- Closes the underside of a suction picking head and comes off for cleaning.
- Datum: x = 0 at the mouth, x toward the hose; y = 0 in the middle of the 64 mm width; the upper shell meets it at z = 0.
- Upper shell's outline: 64 mm wide to x = 102, then narrowing to 62 by x = 122, up to a collar at x = 285. A 24 mm wide grip runs along y = -76.
- Its locating holes, 4.5 deep: 5.4 round at (141, -45); a slot 5.4 x 7.5 along x at (272, -45). Screw pilots, 2.2: (175, -76) and (238, -76).
- Tine tips sweep a 21 mm radius about (8, -11), down to z = -25.
- Fixed inside: a bracket down to z = -34.6, with 5.5 mm screw heads at (37, -18) and (47, -19), and a 7 mm boss at (8, -11) down to z = -37.6.
- Clip bands: x = 92, 172, 240.
- Suction 0.05 bar; lint, dust.
- One a year.

One a year cannot pay for a mould, so the shell is sintered from PA12 powder. That also gives its curved grip and narrowing duct without tooling.

Walls are 3 mm. Across the 58 mm inside width, 0.05 bar stresses them by under 2 MPa. The nose is 38 mm deep, so its floor lies 0.4 mm below the bracket. Screw heads and boss reach further down, and the floor has holes of 7 and 7.8 mm for them.

The tines reach y = -32 and x = -13, through the side wall and past the mouth. So the front end is open, and that side for the first 28 mm.

Two pegs, 5 mm thick and 4 mm high with coned tips, find the upper shell's hole and slot. The slot takes up what the prints differ in length between the pegs. The bands do the clamping. In the grip, two screws seat 4 mm below the joint, in deep 6.5 mm wells. The grip ends 0.5 mm short of the collar's face.

So does the whole shell, at x = 284.5. If it is printed 0.3% longer than the upper shell, it gains 0.4 mm over the 144 mm from the front peg to the collar; that peg has 0.2 mm of play, so without the gap the shell would jam and not close. The gap lets in some air, through about 50 mm2: under 3% of the area of the collar's 50 mm bore.

The model, in CadQuery:

```python
"""Lower shell."""

import cadquery as cq

CLEAR = {3: 3.4, 4: 4.5, 5: 5.5, 6: 6.6, 8: 9, 10: 11, 12: 13.5}
HEAD_L, HEAD_WALL, NOSE_L, NOSE_W, NOSE_ZS, BARREL, BARREL_XS = 315, 3, 102, 64, (-38, 25), 62, (122, 285)
HANDLE_XS = (135, 278)
HANDLE_Y = -76
HANDLE_D = 24
DRUM_X = 12
DRUM_Y = -11
ECCENTRIC = 4
PIN_BRACKET_SCREWS = ((37, -18), (47, -19))
PIN_SPIGOT = (7, 5.66)
PEGS, PEG = ((141, -45), (272, -45)), (5, 4)  # they lead the shells together
MOUTH = 28
COLLAR_GAP = 0.5  # room for a shell that is printed longer than the upper one


def block(xs, ys, zs):
    """A block between two values on each axis."""
    return cq.Workplane(origin=(xs[0], ys[0], zs[0])).box(
        xs[1] - xs[0], ys[1] - ys[0], zs[1] - zs[0], centered=False
    )


def span(size, middle=0):
    return middle - size / 2, middle + size / 2


def bores(d, points, z, length):
    """Tools for round holes at the points, from z along the z axis."""
    return cq.Workplane(origin=(0, 0, z)).pushPoints(points).circle(d / 2).extrude(length)


def head_section(x, grow):
    """The head's outline at x, grown by grow: square at the nose, round from the barrel on."""
    nose = x <= NOSE_L
    w, (z0, z1), r = (NOSE_W, NOSE_ZS, 8) if nose else (BARREL, span(BARREL), 24)
    section = cq.Sketch().rect(w + 2 * grow, z1 - z0 + 2 * grow).vertices().fillet(r + grow)
    return section.moved(cq.Location((0, (z0 + z1) / 2, x)))


def head_loft(grow):
    stations = (0, NOSE_L, *BARREL_XS)
    return cq.Workplane("YZ").placeSketch(*[head_section(x, grow) for x in stations]).loft(ruled=True)


def head_body():
    path = cq.Wire.makePolygon(
        [
            cq.Vector(HANDLE_XS[0], -20, 0),
            cq.Vector(HANDLE_XS[0] + 14, HANDLE_Y, 0),
            cq.Vector(HANDLE_XS[1] - 14, HANDLE_Y, 0),
            cq.Vector(HANDLE_XS[1], -20, 0),
        ]
    ).fillet(22)
    handle = (
        cq.Workplane(cq.Plane((HANDLE_XS[0], -20, 0), (0, 0, 1), (14, HANDLE_Y + 20, 0)))
        .placeSketch(cq.Sketch().rect(HANDLE_D, HANDLE_D).vertices().fillet(10))
        .sweep(path)
    )
    return (
        head_loft(0)
        .union(handle)
        .cut(head_loft(-HEAD_WALL))
        .cut(block((0, MOUTH), (-NOSE_W, 8 - NOSE_W / 2), (NOSE_ZS[0] + 6, NOSE_ZS[1] - 6)))
    )


def handle_screws():
    return [(x, HANDLE_Y) for x in (HANDLE_XS[0] + 40, HANDLE_XS[1] - 40)]


floor = NOSE_ZS[0]
pegs = (
    cq.Workplane()
    .pushPoints(PEGS)
    .circle(PEG[0] / 2)
    .extrude(PEG[1])
    .faces(">Z")
    .edges()
    .chamfer(1)
)
result = (
    head_body()
    .intersect(block((0, BARREL_XS[1] - COLLAR_GAP), span(HEAD_L), (-HEAD_L, 0)))
    .cut(bores(7, PIN_BRACKET_SCREWS, floor, HEAD_WALL + 1))  # room for their heads
    .cut(bores(PIN_SPIGOT[0] + 0.8, [(DRUM_X - ECCENTRIC, DRUM_Y)], floor, HEAD_WALL + 1))  # and for the pin's boss
    .union(pegs)
    .cut(bores(CLEAR[3], handle_screws(), 0, -4))
    .cut(bores(6.5, handle_screws(), -4, -HANDLE_D))
)
```
